Inside a robot's spring balancer, two equal packs of nested springs push against each other end to end. This part floats between them, keeps all six springs centred, and slides on the rod that runs through them.

The rod is 76 mm in diameter; the barrel round the springs has a 194 mm bore. Each pack holds three springs, with outside diameter and wire of 188/16, 150/13 and 118/10 mm. The ends of the two outer springs stand 8 mm apart. At each end the middle spring stops 3 mm short of the outer one, and the inner spring 3 mm short of the middle one.

At full stretch the springs press from both sides alike with 6.4, 4.4 and 2.5 kN, outer to inner. The part then has moved about 155 mm along the rod, several times a minute. The room is greased and closed. Quantity: 1,000 a year.

Both packs press on the same rings from opposite faces, so the part is squeezed and hardly bent. The outer springs give 6,400 N / (π × 172 × 16 mm) = 0.74 MPa, which acetal bears easily. Acetal also slides on the steel rod without scoring it. I turn the part from tube: at 1,000 a year a mould for such a thick ring isn't worth its price.

An 8 mm plate, 188 mm across, parts the outer springs and stays 3 mm off the barrel all round. On each face three steps follow, of 155, 123 and 97 mm, each 1 mm smaller than the spring that it centres. The first two are 3 mm high, so each step is also the seat of the next smaller spring. The innermost rises 8 mm above its spring's seat.

The bore is 76.5 mm, a quarter of a millimetre clear of the rod on each side, and 36 mm long, so the guide can cock by less than 1°.

The model, in CadQuery:

```python
"""Spring guide."""

import cadquery as cq

PISTON_ROD_D = 76
OUTER_SPRING, MIDDLE_SPRING, INNER_SPRING = (188, 16, 6), (150, 13, 7.5), (118, 10, 9.5)
OUTER_PILOT, MIDDLE_PILOT, INNER_PILOT = (outside - 2 * wire - 1 for outside, wire, _ in (OUTER_SPRING, MIDDLE_SPRING, INNER_SPRING))
GUIDE_PLATE = 8
SPRING_STEP = 3
GUIDE_HUB = 14
EDGE = 0.8


def disc(d, step):
    """A disc standing out by step on both sides of the guide plate, with its sharp corners chamfered."""
    return (
        cq.Workplane("XY", origin=(0, 0, GUIDE_HUB - step))
        .circle(d / 2)
        .extrude(GUIDE_PLATE + 2 * step)
        .edges("%CIRCLE")
        .chamfer(EDGE)
    )


result = (
    cq.Workplane("XY")
    .circle(INNER_PILOT / 2)
    .extrude(2 * GUIDE_HUB + GUIDE_PLATE)
    .union(disc(MIDDLE_PILOT, 2 * SPRING_STEP))
    .union(disc(OUTER_PILOT, SPRING_STEP))
    .union(disc(188, 0))
    .faces(">Z")
    .workplane(origin=(0, 0, 0))
    .hole(PISTON_ROD_D + 0.5)
    .faces("<Z or >Z")
    .edges()
    .chamfer(EDGE)
)
```
